- Carries the drive of a toy robot down through its deck, from a large gear above to a crown gear below. Heights are in mm from the lower face of the deck's bearing boss.
- Deck bearing: bore 2.15, from 0 to 6.2.
- Large gear: press bore 1.96, 3.45 long; its hub must rest at 7.25.
- Crown gear: blind press bore 1.96, whose end must sit at −3.45. Its hub's top is then at −0.15.
- Upper bearing, in the battery case: bore 2.15, from 11.2 to 15.
- The shaft goes in from above with the large gear on it; the crown is pressed on afterwards from below.
- It must not drop or lift by more than 0.3.
- 30 mN m at stall, 150 rpm, light grease. 100,000 a year.

Both gears must end at fixed heights, on a bench that measures nothing, so the shaft itself provides the stops.

It is 2 mm steel wire, 18 mm long, with a flange headed on it, 3.4 mm across and 1 mm thick. The large gear is pressed down to the flange's upper face, and the lower face runs on the deck's boss. The crown's blind bore stops on the shaft's lower end. That leaves 0.05 mm above the boss and 0.15 mm below it, 0.2 mm of end play in all, with no clip or washer.

Heading forms the flange without cutting the whole length down from thicker bar. Knurls under the two gears carry the torque. A plain 2 mm shaft would be only 0.04 mm larger than the 1.96 mm bores, and would hold by friction alone, which fades as the gears' acetal creeps. So a straight knurl is rolled within the lowest 3 mm and another within the 3 mm above the flange, with crests at 2.12 mm, 0.16 mm over the bores. They bite into the 1.96 mm bores, and the lower one still passes through the deck's 2.15 mm bearing. At stall the shear stress at the knurls' 1.88 mm roots is only 16 × 30 / (π × 1.88³) = 23 MPa.

The top ends 0.45 mm short of the upper bearing's end. Both ends are pointed by 0.3 mm to find their bores.

The model, in build123d:

```python
"""Upright shaft, standing on z = 0: its lower end, 3.45 below the lower face of the deck's boss.
The constants for places (AXLE_Z, CROWN_Z, UPRIGHT_Z, UPRIGHT_BOSS, GEAR_SEAT) are heights above the table, where that face is at 17."""

from build123d import *

LEAD_IN = 0.3
SHAFT_D = 2
FLANGE_D, FLANGE_L = 3.4, 1  # headed on a shaft, for a hub to stop on
KNURL_D, KNURL_TEETH, KNURL_ENDS = 2.12, 24, (0.4, 3)  # over the crests, which bite into a bore of 1.96; ends above the knurl's foot
MODULE = 0.5
AXLE_TEETH = 20
CROWN_DEDENDUM = 0.65
CROWN_FLOOR = 0.9
WHEEL_D = 14
AXLE_Z = WHEEL_D / 2
CROWN_Z = AXLE_Z + MODULE * AXLE_TEETH / 2  # pitch plane
UPRIGHT_Z, UPRIGHT_L, UPRIGHT_BOSS = CROWN_Z + CROWN_DEDENDUM + CROWN_FLOOR, 18, (17, 23.2)
GEAR_SEAT = UPRIGHT_BOSS[1] + 0.05 + FLANGE_L  # top of the upright shaft's flange
KNURL_FEET = (0, GEAR_SEAT - UPRIGHT_Z)  # the shaft's lower end, for the crown, and the flange, for the large gear


def shaft_profile(length, *middle, point=LEAD_IN):
    """Corners (r, z) of a shaft with pointed ends, round these corners of its middle."""
    r = SHAFT_D / 2
    return [(0, 0), (r - point, 0), (r, point), *middle, (r, length - point), (r - point, length), (0, length)]


def flange(face, before, after):
    """The corners of a flange that ends at face, between these two diameters."""
    return [(before / 2, face - FLANGE_L), (FLANGE_D / 2, face - FLANGE_L), (FLANGE_D / 2, face), (after / 2, face)]


def crests(foot):
    """The corners of a knurl's crests, which slope at both ends, inside the ends of its grooves."""
    rise, (start, end) = (KNURL_D - SHAFT_D) / 2, KNURL_ENDS
    return [(SHAFT_D / 2, foot + start + rise), (KNURL_D / 2, foot + start + 2 * rise), (KNURL_D / 2, foot + end - 2 * rise), (SHAFT_D / 2, foot + end - rise)]


def upright_profile():
    """The large gear stops on the flange, and the flange runs on the deck's boss."""
    low, high = KNURL_FEET
    return shaft_profile(UPRIGHT_L, *crests(low), *flange(high, SHAFT_D, SHAFT_D), *crests(high))


profile = upright_profile()

with BuildPart() as rod:
    with BuildSketch(Plane.XZ):
        Polygon(*profile, align=None)
    revolve(axis=Axis.Z)
    # The knurls' grooves, as far below the plain shaft as the crests stand above it
    root, deep = SHAFT_D - KNURL_D / 2, KNURL_D - SHAFT_D + 0.01
    for foot in KNURL_FEET:
        with BuildSketch(Plane.XY.offset(foot + KNURL_ENDS[0])):
            with PolarLocations(0, KNURL_TEETH, start_angle=180 / KNURL_TEETH):
                Polygon((root, 0), (root + deep, -deep), (root + deep, deep), align=None)
        extrude(amount=KNURL_ENDS[1] - KNURL_ENDS[0], mode=Mode.SUBTRACT)

result = rod.part
```
